The wings of a toy butterfly are open frames, and this is the rod for all three free sides of each: six a toy, 180,000 a year.

Take the lower root's centre as datum. The upper root lies 62.7 mm above it and 5.1 mm further in. From there one rod rises at 12°; from the datum another falls at 8.5°. The third rod closes the frame through two joints, each of which sets two rod ends 10 mm apart. Nothing may stand more than 88 mm out from the datum, and the joints reach 9 mm beyond a rod's end centre.

The roots are 8.0 mm round seats in soft rubber. The joints have split sockets: 8.33 mm seat, 8.2 mm mouth, 5.7 mm slot, made to grip an 8.4 mm ball. Children snap the rods in and out, and may press on one with 25 N.

One length has to serve all three sides. Below about 67 mm between end centres the frame can't close at these angles, and near 80 mm it outgrows its room. I set 68.5 mm.

The ends are 8.4 mm balls, and a 5.6 mm shaft leaves 0.1 mm in the slot. Pressed in the middle with 25 N, the shaft sees 25 x 68.5/4 = 428 N mm, or 25 MPa, which ABS stands. A 0.8 mm blend softens the neck at each ball.

The rod bows by 2 mm, on a radius of 290 mm, which rounds the wing's outline. The bow lies in one plane, so a plain two-plate mould parts there, and the gate sits on the shaft, away from the balls. A 2 mm pin from the back cores each ball to 1.5 mm past its centre, because 8.4 mm of solid ABS would be prone to voids.

CAD program (FreeCAD, mm):

```python
"""Stick. From a ball at the origin along +x, bowed toward +z; the balls are cored from the back."""

import math
import FreeCAD as App
import Part
from FreeCAD import Vector

BALL_D = 8.4
SHAFT_D = 5.6
BALL_PIN_D = 2.0
BALL_PIN_PAST = 1.5  # beyond the ball's centre
STICK_L = 68.5  # between ball centres
STICK_BOW_R = 290.0
STICK_NECK_R = 0.8  # the blend from the shaft into each ball
DRAFT = 0.5
Y_AXIS = Vector(0, 1, 0)


def ball_rod(path, neck_r=0.0):
    """A solid round shaft along the path, with the kit's ball at each end."""
    frames = []
    for end in (path.FirstParameter, path.LastParameter):
        tangent = path.tangentAt(end)
        turn = App.Rotation(Y_AXIS, tangent.cross(Y_AXIS), tangent, "ZXY")
        frames.append(App.Placement(path.valueAt(end), turn))

    section = Part.Wire([Part.makeCircle(SHAFT_D / 2)])
    section.Placement = frames[0]
    shaft = Part.Wire([path]).makePipeShell([section], True, False)

    balls = []
    for frame in frames:
        ball = Part.makeSphere(BALL_D / 2)
        ball.Placement = frame
        balls.append(ball)
    rod = shaft.fuse(balls)

    if neck_r:
        # the short edges between the ball centres, where the shaft enters the balls
        x_start, x_end = frames[0].Base.x, frames[1].Base.x
        necks = [
            e for e in rod.Edges
            if e.BoundBox.XMin > x_start and e.BoundBox.XMax < x_end and e.BoundBox.XLength < SHAFT_D / 2
        ]
        rod = rod.makeFillet(neck_r, necks)
    return rod


def ball_pins(path, out, length=BALL_D):
    """The drafted pins that core the balls at the path's ends, and leave toward out."""
    return [
        Part.makeCone(
            BALL_PIN_D / 2,
            BALL_PIN_D / 2 + length * math.tan(math.radians(DRAFT)),
            length,
            path.valueAt(end) - out * BALL_PIN_PAST,
            out,
        )
        for end in (path.FirstParameter, path.LastParameter)
    ]


def stick_path():
    bow = STICK_BOW_R - math.sqrt(STICK_BOW_R**2 - (STICK_L / 2) ** 2)
    return Part.Arc(Vector(0, 0, 0), Vector(STICK_L / 2, 0, bow), Vector(STICK_L, 0, 0)).toShape()


rod, pins = ball_rod(stick_path(), STICK_NECK_R), ball_pins(stick_path(), Y_AXIS)
stick = rod.cut(pins)

result = stick
Part.show(result)
```
